The domed steel heads of two helium vessels have a 44 mm hole in the middle of their 2 mm wall, and this part closes three of these holes for good. Pressure inside reaches 26.4 bar. With the hole's outer rim as datum, the lower heads stand in a foot that leaves a space 70 mm across and 26 mm deep outside; inside one of them, a suction pipe of 10.9 mm bore ends 8 mm from the rim and must draw freely. The vessels stand indoors, and 900 parts are needed a year.

Gas pushes on the 44 mm hole with 2.64 MPa × 1,521 mm² = 4.0 kN. The plug is a stepped disc of S235, which welds well to the mild steel head.

- **Spigot:** 43.8 mm across and 3 mm long, with a small lead-in chamfer. It centres the plug with 0.1 mm of play all round.
- **Collar:** 48 mm across and 3 mm thick. It rests on the rim and sets the depth, and the weld runs round it, where a torch can reach.

Together they are 6 mm thick. Taken as a disc held at the collar's edge, that gives 1.24 × 2.64 × 24² / 6² = 52 MPa. With 3 mm alone it would be 210 MPa, close to yield.

The spigot stays about 5 mm from the suction pipe. The gap round the pipe's mouth is then 5 × π × 10.9 = 171 mm², against 93 mm² in its bore, so it doesn't throttle the flow.

Turning from bar suits 900 a year.

The part in OpenSCAD (millimetres):

```openscad
// Vessel plug.

$fn = 96;

CHAMFER = 0.5;
HEAD_HOLE = 44;
BOSS_D = 48;
VESSEL_PLUG_H = 3;
SPIGOT = 3;
BOSS_CHAMFER = 1;

// Its spigot centres it in the hole of a head; the weld runs round its collar.
module head_boss(height) {
    r = HEAD_HOLE / 2 - 0.1;
    rotate_extrude()
        polygon([
            [0, -SPIGOT],
            [r - CHAMFER, -SPIGOT],
            [r, -SPIGOT + CHAMFER],
            [r, 0],
            [BOSS_D / 2, 0],
            [BOSS_D / 2, height - BOSS_CHAMFER],
            [BOSS_D / 2 - BOSS_CHAMFER, height],
            [0, height]
        ]);
}

head_boss(VESSEL_PLUG_H);
```
